In the floor of a sandblast cabinet, bars span the hopper's opening from front to back and carry a wire screen with the work on it. The opening is 476 mm across, in a frame of 1.2 mm sheet. On the frame's top face, 17 mm beyond each edge of the opening is free for the bar's ends. Below, the hopper's walls start 240 mm from the middle, 3.4 mm under the frame's top face, and slope inward at 62 degrees from the horizontal. The bars stand 150 mm apart, and a compact part of 40 kg may rest on the middle of a single one. Grit rains past all the time. The product holds five, so 15,000 are needed a year.

A flat strip across 476 mm would sag, so the bar is a channel, open side down: a 40 mm top for the screen and two 25 mm sides. It is 1.5 mm steel, laser cut, folded, and powder coated after it is welded to the frame.

400 N in the middle gives 400 × 476 / 4 = 47,600 N·mm. With a second moment of about 8,300 mm⁴ and the lower edge 17.5 mm from the neutral line, that is 100 MPa, against a yield of at least 140.

The top runs on past the sides as flat tabs, 506 mm over all, which lap the frame by 15 mm at each end. The sides stop 3 mm short of the frame's edge, and their lower corners are cut back another 14 mm. Uncut, they would run into the sloping hopper wall; cut, they clear it by about 4 mm.

The model, in CadQuery:

```python
"""Crossbar. z = 0 is its top face, 1.5 above the frame's top face; y runs from front to back."""

import cadquery as cq

HEAVY = 1.5
BAR_W = 40
BAR_H = 25
BAR_L = 506
BAR_TAB = 18

x, y = BAR_W / 2 - 2 * HEAVY, BAR_L / 2 - BAR_TAB

# The flat top, with a rounded tab at each end
plate = (
    cq.Workplane("XY")
    .rect(2 * x, BAR_L)
    .extrude(-HEAVY)
    .edges("|Z")
    .fillet(3)
)

# The folded channel between the tabs
inside = (
    cq.Workplane("XY", origin=(0, 0, -HEAVY))
    .rect(BAR_W - 2 * HEAVY, 2 * y + 2)
    .extrude(-BAR_H)
    .edges("|Y and >Z")
    .fillet(HEAVY)
)
channel = (
    cq.Workplane("XY")
    .rect(BAR_W, 2 * y)
    .extrude(-BAR_H)
    .edges("|Y and >Z")
    .fillet(2 * HEAVY)
    .cut(inside)
)

# Side view of the flanges: ends cut back by 14 below the bend, corners rounded
side = (
    cq.Workplane("YZ")
    .polyline([
        (-y, 0),
        (-y, -2 * HEAVY),
        (14 - y, -BAR_H),
        (y - 14, -BAR_H),
        (y, -2 * HEAVY),
        (y, 0),
    ])
    .close()
    .extrude(BAR_W, both=True)
    .edges("|X and <Z")
    .fillet(3)
)

result = channel.intersect(side).union(plate)
```
